- Trim on the outside of a toy robot's left thigh. It must cover two screw wells, 5 wide, at (5.5, 170) and (3.5, 151).
- Datum in mm: u backward from the hip axis, v above the floor, z outward from the leg's mid-plane.
- Thigh surface at its fullest: z = 23.5 at v 133, 20.5 at v 146, 16.5 at v 170.
- Fixing points in the thigh: a 7.8 cup with its floor at z = 20.3 and a 1.8 screw bore at (−2, 142.5); a 3.1 hole at (−6, 170), open down to z = 5.
- It must come off with a screwdriver, for access to the wells.
- It moves with the thigh and takes knocks when the toy falls on its side.
- 60,000 a year.

One screw and one peg are enough, because the thigh offers a cup and a hole 28 apart. The screw post, 7.2 in diameter, stands on the cup's floor. It has a 1.3 seat with a 2.5 hole, under a 4.9 well for a short 2.3 tapping screw. The 2.8 peg reaches in to z = 8 and stops the pad from turning.

The thigh slopes in toward the hip, so the pad's face leans too, by 16 degrees, passing z = 22 at v = 160. The face spans about u −13 to 9 and v 138 to 181, which covers both wells.

ABS, injection moulded, takes knocks and draws straight outward. The wall is 1.6, and the flanks slope at 22 degrees, so no edge catches in a fall. The rim follows the thigh at 0.15. A field inside the face's border is sunk by 0.45, which leaves a wall of about 1.1 there. Above v 176 the thigh comes closer than the pad's hollow, and the wall thins to about 0.8 at the field's top edge.

CAD program (CadQuery, mm):

```python
"""Left thigh pad."""

import math
import cadquery as cq

WALL = 1.6
BOSS_DRAFT = 0.6
SKIN_DRAFT = 1.5
END_DRAFT = 0.8
DOME = 0.87  # under 1, a rounded end is fuller than an ellipse
FAR = 60  # beyond every skin
CLEAR = 2.5
WELL = 4.9
WELL_BOSS = 7.4
SEAT_T = 1.3
# rows, fullness, start, end
THIGH = (((121, -30, 17, 34, 24), (133, -30, 18, 34, 23.5), (146, -29, 19, 34, 20.5), (170, -26.5, 19, 34, 16.5), (193, -25, 19, 36, 14)), 2.75, (2, 0.96, 0.96), (20, 0.3, 0.4))
THIGH_PAD = [(-9, 133, 2), (5, 133, 2), (13, 142, 3), (13, 178, 3), (7, 185.5, 2), (-11, 185.5, 2), (-17, 178, 3), (-17, 142, 3)]
THIGH_PAD_FACE, THIGH_PAD_LEAN, THIGH_PAD_SCREW, THIGH_PAD_PEG = (160, 22), 16, (-2, 142.5), (-6, 170)
THIGH_PAD_SEAT, THIGH_PEG_TIP = 20.3, 8


def grown(corners, by):
    """The outline moved outward by a distance."""
    points, out = [cq.Vector(x, y, 0) for x, y, _ in corners], []
    for k, (_, _, r) in enumerate(corners):
        a, b = (points[k] - points[k - 1]).normalized(), (points[(k + 1) % len(points)] - points[k]).normalized()
        p = points[k] + cq.Vector(a.y + b.y, -a.x - b.x, 0) * (by / (1 + a.dot(b)))
        out.append((p.x, p.y, max(r + by, 0.2)))
    return out


def outline(corners, z=0):
    """A closed wire through the corners; a radius gives way where its sides are short."""
    points, rounds = [cq.Vector(x, y, z) for x, y, _ in corners], []
    for k, (_, _, r) in enumerate(corners):
        p = points[k]
        a, b = points[k - 1] - p, points[(k + 1) % len(points)] - p
        half = a.getAngle(b) / 2
        run = min(r / math.tan(half), 0.49 * min(a.Length, b.Length))
        a, b = a.normalized(), b.normalized()
        middle = p + (a + b).normalized() * (run * (1 - math.sin(half)) / math.cos(half))
        rounds.append((p + a * run, middle, p + b * run))
    edges = []
    for (a, middle, b), following in zip(rounds, rounds[1:] + rounds[:1]):
        edges.append(cq.Edge.makeThreePointArc(a, middle, b))
        edges.append(cq.Edge.makeLine(b, following[0]))
    return cq.Wire.assembleEdges(edges)


def slab(corners, z0, z1, draft, grow=0):
    """The outline at z0, narrowing toward z1 by the draft (widening, if that is negative)."""
    first = outline(grown(corners, grow), z0)
    last = outline(grown(corners, grow - abs(z1 - z0) * math.tan(math.radians(draft))), z1)
    return cq.Solid.makeLoft([first, last], True)


def peg(at, z0, z1, d, draft=BOSS_DRAFT):
    """A round post of diameter d at z0, narrowing toward z1 by the draft."""
    place = cq.Plane(origin=(*at, z0), xDir=(0.6, 0.8, 0), normal=(0, 0, 1)).location
    if not draft:
        return cq.Solid.makeCylinder(d / 2, z1 - z0).moved(place)
    return cq.Solid.makeCone(d / 2, d / 2 - (z1 - z0) * math.tan(math.radians(draft)), z1 - z0).moved(place)


def section(v, u0, u1, deep, fullness, past, lean, tilt):
    """Half a full-bodied ellipse on the parting, its flanks run on past it. They lean in, and its plane tilts, for draft."""
    middle, half = (u0 + u1) / 2, (u1 - u0) / 2
    lean = min(lean, 0.6 * half / deep)
    fine = []
    for k in range(241):
        c, z = math.cos(k * math.pi / 240), deep * math.sin(k * math.pi / 240) ** (2 / fullness) if 0 < k < 240 else -past
        fine.append((middle + (half - lean * z) * math.copysign(abs(c) ** (2 / fullness), c), z))
    run = [0]
    for a, b in zip(fine, fine[1:]):
        run.append(run[-1] + math.dist(a, b))
    flat = [fine[0]]
    for k in range(1, 12):
        s = run[-1] * k / 12
        i = sum(r <= s for r in run) - 1
        t = (s - run[i]) / (run[i + 1] - run[i])
        flat.append([p + (q - p) * t for p, q in zip(fine[i], fine[i + 1])])
    flat.append(fine[-1])
    points = [cq.Vector(u, v + tilt * z, z) for u, z in flat]
    ways = [cq.Vector(-lean, tilt * up, up).normalized() * (run[-1] / 12) for up in (1, -1)]
    curve = cq.Edge.makeSpline(points, tangents=ways, parameters=list(range(13)), scale=False)
    return cq.Wire.assembleEdges([curve, cq.Edge.makeLine(points[-1], points[0])])


def evened(rows, count):
    """Rows at even steps, on curves that pass through the given ones and never overshoot them."""
    steps = [math.hypot(b[0] - a[0], max(abs(q - p) for p, q in zip(a[1:], b[1:]))) for a, b in zip(rows, rows[1:])]
    rates = [[(q - p) / h for p, q in zip(a, b)] for a, b, h in zip(rows, rows[1:], steps)]
    slopes = [rates[0], *([2 * p * q / (p + q) if p * q > 0 else 0 for p, q in zip(a, b)] for a, b in zip(rates, rates[1:])), rates[-1]]
    out = []
    for i in range(count):
        s, k = i * sum(steps) / (count - 1), 0
        while k < len(steps) - 1 and s > steps[k]:
            s, k = s - steps[k], k + 1
        t, h = s / steps[k], steps[k]
        out.append([(1 + 2 * t) * (1 - t) ** 2 * a + t * (1 - t) ** 2 * h * p + t * t * (3 - 2 * t) * b + t * t * (t - 1) * h * q for a, b, p, q in zip(rows[k], rows[k + 1], slopes[k], slopes[k + 1])])
    return out


def rounded(rows, tip, length, width_left, depth_left):
    """The rows drawn in toward one tip, along a full quarter ellipse."""
    first, out = math.asin(min(width_left, depth_left, 0.35)), []
    for v, u0, u1, deep in rows:
        cosine = math.cos(first) * max(1 - abs(v - tip) / length, 0) ** (1 / DOME)
        gone = (1 - (1 - cosine**2) ** (DOME / 2)) / (1 - math.sin(first) ** DOME)
        narrower = (u1 - u0) / 2 * (1 - width_left) * gone
        out.append((v, u0 + narrower, u1 - narrower, deep * (1 - (1 - depth_left) * gone)))
    return out


def shrunk(rows, inset):
    """The rows of a skin that lies inset inside the given one: each of its three edges is the envelope of circles along the old edge."""
    v0, v1, out = rows[0][0] + inset, rows[-1][0] - inset, []
    for k in range(61):
        v = v0 + (v1 - v0) * (0.5 - 0.4995 * math.cos(math.pi * k / 60))
        near = [(r, math.copysign(math.sqrt(inset**2 - (r[0] - v) ** 2), inset)) for r in rows if abs(r[0] - v) < abs(inset)]
        high, low = (max, min) if inset > 0 else (min, max)
        out.append((v, high(r[1] + d for r, d in near), low(r[2] - d for r, d in near), low(r[3] - d for r, d in near)))
    return out


def form(skin, inset, past):
    """The outer solid half of a skin, moved inward by inset; it reaches past the parting."""
    rows, fullness, start, end = skin
    rows = evened([(*r[:3], r[4]) for r in rows], 2000)
    rows = rounded(rounded(rows, rows[0][0], *start), rows[-1][0], *end)
    rows = evened(shrunk(rows, inset), min(max(round((rows[-1][0] - rows[0][0]) / 3), 12), 26))
    sections = []
    for k, row in enumerate(rows):
        a, b = rows[max(k - 1, 0)], rows[min(k + 1, len(rows) - 1)]
        steep = min(math.hypot(1, max(abs(b[1] - a[1]), abs(b[2] - a[2])) / (b[0] - a[0])), 3)
        tilt = math.tan(math.radians(END_DRAFT)) * (1 - 2 * k / (len(rows) - 1))
        sections.append(section(*row, fullness, past, math.tan(math.radians(SKIN_DRAFT)) * steep, tilt))
    return cq.Solid.makeLoft(sections)


def on_thigh_pad(z0, z1, draft, grow, inset=0):
    """The pad's outline, from z0 to z1 off its leaning face."""
    face = cq.Plane(origin=(0, THIGH_PAD_FACE[0], THIGH_PAD_FACE[1] - inset), xDir=(1, 0, 0), normal=(0, math.tan(math.radians(THIGH_PAD_LEAN)), 1))
    return slab([(u, v - THIGH_PAD_FACE[0], r) for u, v, r in THIGH_PAD], z0, z1, draft, grow).moved(face.location)


def thigh_pad(inset=0):
    return on_thigh_pad(inset - 13, 0, 22, 1.6 - inset * 1.08, inset)


def make_left_thigh_pad():
    seat = THIGH_PAD_SEAT
    posts = (
        cq.Workplane(obj=peg(THIGH_PAD_SCREW, seat, FAR, WELL_BOSS - 0.2, -BOSS_DRAFT))
        .union(cq.Workplane(obj=peg(THIGH_PAD_PEG, THIGH_PEG_TIP, FAR, 2.8, -BOSS_DRAFT)))
        .intersect(cq.Workplane(obj=thigh_pad(WALL / 2)))
    )
    return (
        cq.Workplane(obj=thigh_pad())
        .cut(cq.Workplane(obj=form(THIGH, -0.15, 7)))
        .cut(cq.Workplane(obj=thigh_pad(WALL)).translate((0, 0, -0.01)))
        .cut(cq.Workplane(obj=on_thigh_pad(-0.45, 1, -25, -5.4)))  # sunk field inside a rim
        .union(posts)
        .cut(cq.Workplane(obj=peg(THIGH_PAD_SCREW, seat + SEAT_T, FAR, WELL, -BOSS_DRAFT)))
        .cut(cq.Workplane(obj=peg(THIGH_PAD_SCREW, seat - 1, FAR, CLEAR, 0)))
    )


result = make_left_thigh_pad()
```
